Fourteen magnets in a small drone motor need a ring behind them that closes their magnetic circuit and holds them in at 28,000 rpm. Each magnet weighs 0.35 g, is 4.2 mm wide, has its outer face at 12.98 mm radius and stands from 4.8 to 11 mm above the arm. The ring hangs from an aluminium cap with a 25.96 mm spigot, under a rim 28 mm across at height 12.1, and should not stand proud of that rim. Flat motor leads lie below, up to 2.4 mm above the arm. Dust and damp grass reach the outside. 12,000 a year.

The ring must conduct flux, so it is mild steel, turned from tube to waste little metal. The bore is 26 mm, which leaves 0.02 mm for glue on spigot and magnets. The outside is 28 mm, flush with the rim.

That leaves a 1 mm wall. Strength is ample: each magnet pulls outward with about 36 N, which gives 11 MPa of hoop stress, and the ring's own mass adds 12. Flux is the tighter limit. Half a magnet's width, 2.1 mm, at about 1 T crowds into 1 mm of steel near saturation, so some field will leak; the motor's torque per ampere needs a test.

The ring is 7.5 mm high. It covers the magnets' lower ends by 0.2 mm and passes 2.2 mm above the leads. Small edge chamfers ease it onto the spigot, and the outside is painted black against rust.

The model, in FreeCAD:

```python
"""Flux ring."""

import FreeCAD as App
import Part
from FreeCAD import Vector

BELL_D, RING_BORE, RING_Z, RING_H, RING_EDGE = 28, 26, 4.6, 7.5, 0.2


def turned(points):
    """The half section of a round piece, as radius and height."""
    corners = [Vector(r, 0, z) for r, z in points]
    return Part.Face(Part.makePolygon(corners + corners[:1]))


inner, outer, top, edge = RING_BORE / 2, BELL_D / 2, RING_Z + RING_H, RING_EDGE
section = turned([(inner, RING_Z), (outer - edge, RING_Z), (outer, RING_Z + edge), (outer, top), (inner + edge, top), (inner, top - edge)])
ring = section.revolve(Vector(0, 0, 0), Vector(0, 0, 1), 360)

result = ring
Part.show(result)
```
